The food in an oven lies on a sliding wire rack. This part is its outer frame.
- Datum: the cavity's middle; y back from the oven's front face.
- The frame's sides slide on ribs whose crests are 340 mm apart, from y = 32 to 252. The walls behind them are 354 mm apart.
- It comes in through a mouth 352.4 mm wide and must still pass when hot. The rear panel stops it at y = 270; the door glass ends at y = 5.
- Eleven cross wires, 2 mm thick and 239 mm long, are welded under its front and rear at 32 mm pitch.
- 30 N of food, spread out; the whole rack should sag less than 3 mm.
- Food contact, heat and dishwashing; 200,000 a year.

Stainless 304 wire, 4 mm thick, is bent into a closed rectangle with 6 mm corners and butt welded, then electropolished once the rack is complete. The weld lies in the right side, 40 mm from the rear, where the rib carries the wire and bending is small.

Outside it measures 350 × 240 mm. That leaves 1.2 mm a side in the mouth for scatter and growth. Pushed against one wall, the frame still lies 3 mm over the opposite rib. With the cross wires under it, the frame stands up as a rim that keeps food from sliding off.

Front and rear wires each carry 15 N over 346 mm. As a simple beam that gives 15 × 346 / 8 / 6.3 = 103 MPa, which 304 bears, but a sag of up to 3.3 mm. Each cross wire carries 30 / 11 = 2.7 N over 236 mm and itself sags up to 3.1 mm, so the rack as drawn sags up to 6.4 mm and misses the 3 mm target. All its wires must become a quarter thicker, 5 mm in the frame and 2.5 mm across: 6.4 / 1.25⁴ = 2.6 mm. The frame must stay 350 × 240 mm outside, to pass the mouth as before.

The model, in FreeCAD:

```python
"""Rack frame. The origin lies on the front wire's axis, 32 mm behind the oven's front face."""

import FreeCAD as App
import Part
from FreeCAD import Vector

DEPTH = 270
RACK_W, RACK_FRONT, RACK_WIRE, RACK_R = 346, 32, 4, 6  # the hot rack passes through the mouth
RACK_L = DEPTH - RACK_WIRE / 2 - RACK_FRONT
SEAM = RACK_L - 40  # the frame's butt weld lies in a side, where the rib bears it; drawn as it is before the upset

x, r = RACK_W / 2, RACK_R
Z = Vector(0, 0, 1)

path = Part.Wire([
    Part.makeLine(Vector(x, SEAM + 0.1, 0), Vector(x, RACK_L - r, 0)),
    Part.makeCircle(r, Vector(x - r, RACK_L - r, 0), Z, 0, 90),
    Part.makeLine(Vector(x - r, RACK_L, 0), Vector(-x + r, RACK_L, 0)),
    Part.makeCircle(r, Vector(-x + r, RACK_L - r, 0), Z, 90, 180),
    Part.makeLine(Vector(-x, RACK_L - r, 0), Vector(-x, r, 0)),
    Part.makeCircle(r, Vector(-x + r, r, 0), Z, 180, 270),
    Part.makeLine(Vector(-x + r, 0, 0), Vector(x - r, 0, 0)),
    Part.makeCircle(r, Vector(x - r, r, 0), Z, 270, 360),
    Part.makeLine(Vector(x, r, 0), Vector(x, SEAM - 0.1, 0)),
])

profile = Part.Wire([Part.makeCircle(RACK_WIRE / 2, Vector(x, SEAM + 0.1, 0), Vector(0, 1, 0))])
result = path.makePipeShell([profile], True, False)
Part.show(result)
```
